Design the end wall of an equipment bay under a drone's deck. One closes the front, one the rear. Each also carries the two rails from which generator and payload hang. We need 120 a year.

Datum: the bay's centreline, and a level 55 mm under the deck.

- Deck hangers: M3 screws at ±70 and ±86 mm, height 32.5. Rail hangers: the same, height 9.5; their rails lie at ±65 mm.
- Floor: 2 mm thick, mid-plane at height 3, with tabs 10 mm long at ±19 and ±80.
- Side hatches: outer faces run from ±106.4 at height 2.6 to ±131 at height 52.9; the wall must cover their ends. Their fixing bars take M3 screws at ±108.9, height 21.4, and ±117.7, height 39.3.
- An M16 lamp (front) or stop button (rear) in the centre, height 27.
- Load: 240 N from the rail hangers in a 3 g landing.
- Live 50 V parts lie inside.

The load enters at the lower row of screws and leaves at the upper row, 23 mm higher, so the wall itself is part of the suspension. Each of the two rail hangers carries 120 N at its rail, 5 mm inside its inner screw and 21 mm inside its outer one. The inner M3 screw therefore takes 120 × 21 / 16 = 158 N, and presses on the 2 mm sheet with 158 / (3 × 2) = 26 MPa. That is little enough for phenolic laminate, which weighs about half as much as aluminium and insulates beside the live parts.

The outline is 216 mm wide below and 265 above, following the hatches and standing 1.5 to 3 mm outside them. It is 55 mm high and reaches the deck. Corners are rounded by 2 mm.

Four slots of 11.6 × 2.2 mm take the floor's tabs. Only 1.9 mm of sheet remains under them, so the floor is glued in as well. A router cuts outline, slots and holes in one clamping. Lamp and button share a 16.2 mm hole, so one piece serves both ends.

CAD program (build123d, mm):

```python
"""Bay end. y = 0 is its lower edge."""

import math
from build123d import *

SIDES = (-1, 1)
CORNERS = ((1, 1), (-1, 1), (-1, -1), (1, -1))  # every pair of signs
CLEAR = {2: 2.4, 3: 3.4, 4: 4.5}  # clearance holes
PLATE_T = 2
TAB_SLOT_L = 11.6
TAB_SLOT_W = 2.2
LOWER_Z = 405
BAY_BOTTOM_Z = 350
BAY_FLOOR_Z = 352
BAY_BOTTOM_X = 108
BAY_TOP_X = 132.5
BAY_FLOOR_TABS = (-80, -19, 19, 80)
BAY_SIDE_X, BAY_SIDE_LEAN, BAY_SIDE_H = 105.5, 26, 56
HATCH_BAR = 8
HATCH_BAR_PITCH = 20
HATCH_BAR_IN = (PLATE_T + HATCH_BAR) / 2
BAY_LAMP_Z, BAY_LAMP_D = 377, 16
HANGER_X = 78
HANGER_PITCH = 16
HANGER_SCREW_Z = 382.5
RAIL_SCREW_Z = 359.5


def polar(r, angle):
    return r * math.cos(math.radians(angle)), r * math.sin(math.radians(angle))


def bay_side_point(up, inward=0):
    """A point on the middle plane of the bay's right side, or inward of it, as (x, z)."""
    c, s = polar(1, BAY_SIDE_LEAN)
    return BAY_SIDE_X + up * s - inward * c, BAY_FLOOR_Z + PLATE_T / 2 + up * c + inward * s


def hatch_bar_screws():
    return [(a * x, z) for a in SIDES for x, z in [bay_side_point((BAY_SIDE_H + s * HATCH_BAR_PITCH) / 2, HATCH_BAR_IN) for s in SIDES]]


top = LOWER_Z - BAY_BOTTOM_Z
with BuildPart() as end:
    with BuildSketch() as sketch:
        half = ((BAY_BOTTOM_X, 0), (BAY_TOP_X, top - 5), (BAY_TOP_X, top))
        Polygon(*half, *[(-x, y) for x, y in half[::-1]], align=None)
        fillet(sketch.vertices(), 2)
        with Locations(*[(x, BAY_FLOOR_Z + PLATE_T / 2 - BAY_BOTTOM_Z) for x in BAY_FLOOR_TABS]):
            SlotOverall(TAB_SLOT_L, TAB_SLOT_W, mode=Mode.SUBTRACT)
    extrude(amount=PLATE_T)
    with Locations(*[(x, z - BAY_BOTTOM_Z) for x, z in hatch_bar_screws()]):
        Hole(CLEAR[3] / 2)
    with Locations(*[(a * HANGER_X + b * HANGER_PITCH / 2, z - BAY_BOTTOM_Z) for a, b in CORNERS for z in (HANGER_SCREW_Z, RAIL_SCREW_Z)]):
        Hole(CLEAR[3] / 2)
    with Locations((0, BAY_LAMP_Z - BAY_BOTTOM_Z)):
        Hole(BAY_LAMP_D / 2 + 0.1)

result = end.part
```
